Where a grill's spit leaves the ring that carries it, it needs a bearing that the cook can lift out together with the roast. The spit is 8 mm square, 11.3 mm over sharp corners. The ring's wall is 1 mm of painted steel with an open-topped notch 24 mm wide, whose rounded bottom lies 7.5 mm below the spit's axis. The bearing turns there at 2.5 rpm under 64 N, at about 200 °C, with no oil, as food is near. It must slide along the spit for fitting and washing, lock by hand from inside the ring, and then hold the spit's end float to 5 mm. One goes in each of 20,000 kits a year.

At 200 °C beside food, plastic and oil are both out, so plain steel turns on the notch's edge. At 2.5 rpm that is acceptable, though it will rub off paint. The piece is turned from S235 bar in one chucking, cross-drilled and tapped, then nickel and chrome plated.

A groove 15 mm in diameter puts the spit on its axis. It is 4 mm wide on the 1 mm wall, so the float is 3 mm. Its flanks, 20 mm inside and 22 mm outside, overlap the wall at the notch's bottom and hold the spit endways.

The 11.5 mm bore clears the spit's corners and leaves 1.75 mm of wall under the groove.

The inner end is 22 mm in diameter, which gives the M5 thumbscrew about one diameter of thread. The screw presses on a flat of the spit and locks both sliding and turning.

The model, in OpenSCAD:

```openscad
// Bushing.

$fn = 96;

BORE_D = 11.5;  // clears the corners of a sharp, plated 8 mm square
THUMB_D = 5;
BREAK = 0.5;  // chamfer on turned edges
BUSH_D = 22;
BUSH_L = 28;
BUSH_BARREL = 20;
BUSH_FLANGE = 2.5;
BUSH_COLLAR = 12;
BUSH_SCREW = 5;
GROOVE_D = 15;
GROOVE_W = 4;
GROOVE_Z = BUSH_L - BUSH_FLANGE - GROOVE_W / 2;

// A solid of revolution about z from [diameter, z] corners.
module turned(profile) {
    rotate_extrude()
        polygon([for (p = profile) [p[0] / 2, p[1]]]);
}

near = GROOVE_Z - GROOVE_W / 2;
far = GROOVE_Z + GROOVE_W / 2;

module bushing() {
    turned([
        [BORE_D, 0],
        [BUSH_D - 2 * BREAK, 0],
        [BUSH_D, BREAK],
        [BUSH_D, BUSH_COLLAR],
        [BUSH_BARREL, BUSH_COLLAR],
        [BUSH_BARREL, near],
        [GROOVE_D, near],
        [GROOVE_D, far],
        [BUSH_D, far],
        [BUSH_D, BUSH_L - BREAK],
        [BUSH_D - 2 * BREAK, BUSH_L],
        [BORE_D, BUSH_L],
    ]);
}

module screw_hole() {
    translate([0, 0, BUSH_SCREW])
        rotate([0, 90, 0])
            cylinder(d = THUMB_D, h = BUSH_D);
}

difference() {
    bushing();
    screw_hole();
}
```
